A vehicle's battery slides sideways into a steel well. Each end of the well needs a face that stiffens it and holds the side cover.

Measure from the well's underside, on its centre line. The well is folded from 3 mm steel sheet and is 148 mm wide outside. The battery is 104 mm wide and 178 mm high, weighs 11 kg and slides on the well's floor, so its top is at 181 mm. Only one end takes the battery, but both ends should use the same piece.

The side cover is held by four M5 screws, 64 mm either side of the centre, at heights of 20 and 284 mm. It has a hand opening of 92 x 70 mm centred at 248 mm, for reaching a fuse or a fluid reservoir, which must stay free. The deck's bend starts at 322.4 mm.

Splash and dirt. 400 a year.

This is a flat face with two openings and four threads, so it is laser-cut from plate, tapped, and welded to the well's ends. S235 matches the well. At 4.76 mm the plate gives an M5 screw about six threads, which spares separate nuts behind the cover.

The outline takes the well's full 148 mm. It stops at 322.1 mm, just under the deck's bend.

The battery's mouth is 108 mm wide and reaches 185 mm: 2 mm free on each side and 4 mm above. It is open at the bottom, so no sill stands in the battery's way. The legs beside it are 20 mm wide, with the lower screws in their middle.

Above a 28 mm web comes the 92 x 70 mm hand opening with 8 mm corners. The piece is symmetrical and serves either end. The powder coat is masked at the threads.

CAD program (CadQuery, mm):

```python
"""Well frame."""

import cadquery as cq

ENDS = (-1, 1)  # rear, front
COVER = 2.28
PLATE = 4.76
DECK_Z = 484
FRAME_TOP = DECK_Z - COVER
WELL_HALF, WELL_Z, WELL_MOUTH, WELL_MOUTH_Z = 74, 157, 108, 342
DOOR_SLOT_Z = 405
COVER_SCREW_X = 64
COVER_SCREW_ZS = (177, 441)
BAY_WINDOW = (92, 70)  # behind the side cover's hand opening, to battery plug, fuses and brake fluid


mouth = (
    cq.Workplane("XZ")
    .rect(WELL_MOUTH, 2 * (WELL_MOUTH_Z - WELL_Z))
    .extrude(PLATE, both=True)
    .edges("|Y")
    .fillet(3)
)

window = (
    cq.Workplane("XZ")
    .center(0, DOOR_SLOT_Z - WELL_Z)
    .rect(*BAY_WINDOW)
    .extrude(PLATE, both=True)
    .edges("|Y")
    .fillet(8)
)

frame = (
    cq.Workplane("XZ")
    .rect(2 * WELL_HALF, FRAME_TOP - COVER - 0.3 - WELL_Z, centered=(True, False))  # it ends under the bend of the deck's skirt
    .pushPoints([(e * COVER_SCREW_X, z - WELL_Z) for e in ENDS for z in COVER_SCREW_ZS])
    .circle(5 / 2)
    .extrude(PLATE / 2, both=True)
    .cut(mouth)
    .cut(window)
)

result = frame
```
